Each arm of a reception robot shows a glowing blue outline on its outer side. Design the piece that glows. It fills the edge of an opening in the arm's shell and frames a loose cover in the middle.

The shell is 2.5 mm thick and curved both ways. Measured up from the shoulder axis, the opening runs from -278 to +32 mm. It is 21 mm wide at the bottom, about 73 at its widest near -70, and 64 at the top, with rounded corners.

The cover's edge lies 5.3 mm inside the opening's edge all round. Its back is 0.45 mm below the shell's outer surface, and its face 1.8 mm above. Technicians peel it off to reach screws, so the middle must be open.

An LED strip, 5 mm wide, is taped behind the glowing piece. No single lamps should show. Visitors touch the arm. 400 a year, the same piece left and right.

The piece has to scatter light, follow a doubly curved shell and carry steps on both faces. Sintered PA12 does all three: left natural it is milky, and it needs no mould for 400 a year.

The ring is 9 mm wide and stands 1.8 mm proud, level with the cover. Its outer 4 mm lap over the shell and hide the routed edge of the opening. This lip is 1.65 mm thick, and 0.15 mm stays under it for the bond.

Inside the opening the ring goes down to the shell's inner surface, so the LED strip lies on a continuous back. There the light passes 4.3 mm of nylon, which blends the lamps into a line.

A ledge runs round the inside, 3 mm wide and 1.9 mm thick, set 0.6 mm below the shell's surface. The cover is taped to it, with 0.15 mm for the tape and a gap of 0.3 mm at its edge. The middle stays open for the screwdriver.

The part in CadQuery (millimetres):

```python
"""Arm light ring."""

import math
import cadquery as cq

THIN = 2.5  # the arm's shell
BOND = 0.15
ARM = [(-433, 2, 10, 12, 11, 2, 2), (-432, 7, 7, 15, 11, 2, 2), (-427, 14, 3, 20, 11.5, 2, 2), (-415, 22, 2, 25, 13.5, 2.1, 2.1), (-385, 31, 3, 34, 18, 2.4, 2.2),
       (-310, 46, 10, 52, 27, 2.6, 2.3), (-200, 59, 15, 66, 33, 2.8, 2.4), (-110, 64, 10, 68, 32, 3, 2.4), (-50, 66, 2, 66, 29, 3.6, 2.4),
       (0, 64, 0, 62, 25, 4, 2.4), (35, 54, 0, 55, 21, 3.8, 2.4), (58, 37, 1, 45, 19, 3, 2.3), (68, 20, 6, 33, 18, 2.3, 2.1), (71, 10, 12, 25, 18, 2, 2), (72, 2, 17, 19, 18, 2, 2)]
ARM_LIGHT = [(-14, -282, 14), (14, -282, 14), (43, -70, 500), (36, 36, 34), (-36, 36, 34), (-43, -70, 500)]
RING_W, RING_LAP = 9, 4


def prism(corners, span, inset=0):
    """The outline with rounded corners (x, z, radius), drawn in by inset and extruded along y over span."""
    points = [cq.Vector(x, z) for x, z, _ in corners]
    arcs = []
    for k, (p, corner) in enumerate(zip(points, corners)):
        r = corner[2]
        a, b = (points[k - 1] - p).normalized(), (points[(k + 1) % len(points)] - p).normalized()
        half = math.acos(a.dot(b)) / 2
        middle = (a + b).normalized()
        center = p + middle * (r / math.sin(half))
        arc = [p + a * (r / math.tan(half)), center - middle * r, p + b * (r / math.tan(half))]
        arc = [center + (q - center) * ((r - inset) / r) for q in arc]
        arcs.append([(q.x, q.y) for q in arc])

    sketch = cq.Workplane("XZ", origin=(0, span[0], 0)).moveTo(*arcs[0][0])
    for k, (start, mid, end) in enumerate(arcs):
        if k:
            sketch = sketch.lineTo(*start)
        sketch = sketch.threePointArc(mid, end)
    return sketch.close().extrude(span[0] - span[1])


def even(rows, between=3):
    """More rows, on smooth curves through the given ones."""
    steps = [math.hypot(b[0] - a[0], max(abs(v - u) for u, v in zip(a[1:4], b[1:4]))) for a, b in zip(rows, rows[1:])]
    rates = [[(v - u) / h for u, v in zip(a, b)] for a, b, h in zip(rows, rows[1:], steps)]
    slopes = [rates[0], *([(p * j + q * h) / (h + j) for p, q in zip(a, b)] for a, b, h, j in zip(rates, rates[1:], steps, steps[1:])), rates[-1]]
    out = []
    for k, h in enumerate(steps):
        for t in (i / between for i in range(between)):
            out.append([(1 + 2 * t) * (1 - t) ** 2 * a + t * (1 - t) ** 2 * h * p + t * t * (3 - 2 * t) * b + t * t * (t - 1) * h * q
                        for a, b, p, q in zip(rows[k], rows[k + 1], slopes[k], slopes[k + 1])])
    return [*out, rows[-1]]


def on_row(row, degrees):
    """The point of a row's outline at that bearing from +x."""
    z, half, front, back, mid, full_front, full_back = row
    c, s = math.cos(math.radians(degrees)), math.sin(math.radians(degrees))
    depth, full = (back - mid, full_back) if s > 0 else (mid - front, full_front)
    r = (abs(c) ** full + abs(s) ** full) ** (-1 / full)
    return cq.Vector(half * r * c, mid + depth * r * s, z)


def arm_body(inset=0, seam=270, count=32):
    """The arm's solid, or the one that lies inset under its surface, with its seam on the half that isn't used."""
    net = [[on_row(row, seam + 360 * j / count) for j in range(count)] for row in even(ARM)]
    rings = []
    for i, ring in enumerate(net):
        under, over = net[max(i - 1, 0)], net[min(i + 1, len(net) - 1)]
        points = [p - (ring[(j + 1) % count] - ring[j - 1]).cross(over[j] - under[j]).normalized() * inset for j, p in enumerate(ring)]
        if i in (0, len(net) - 1):
            level = sum(p.z for p in points) / count
            points = [cq.Vector(p.x, p.y, level) for p in points]
        edge = cq.Edge.makeSpline(points, periodic=True, parameters=list(range(count + 1)))
        rings.append(cq.Wire.assembleEdges([edge]))
    return cq.Workplane(obj=cq.Solid.makeLoft(rings))


span = (35, 90)

# a raised ring on a sculpted skin, with a ledge inside for its inlay
ring = arm_body(-1.8).intersect(prism(ARM_LIGHT, span)).cut(arm_body(THIN))
ring = ring.cut(prism(ARM_LIGHT, span, RING_W).cut(arm_body(0.6)))
ring = ring.cut(prism(ARM_LIGHT, span, RING_W + 3))

rebate = prism(ARM_LIGHT, span, -2).cut(prism(ARM_LIGHT, span, RING_LAP + 0.3))
result = ring.cut(rebate.intersect(arm_body(-BOND)))
```
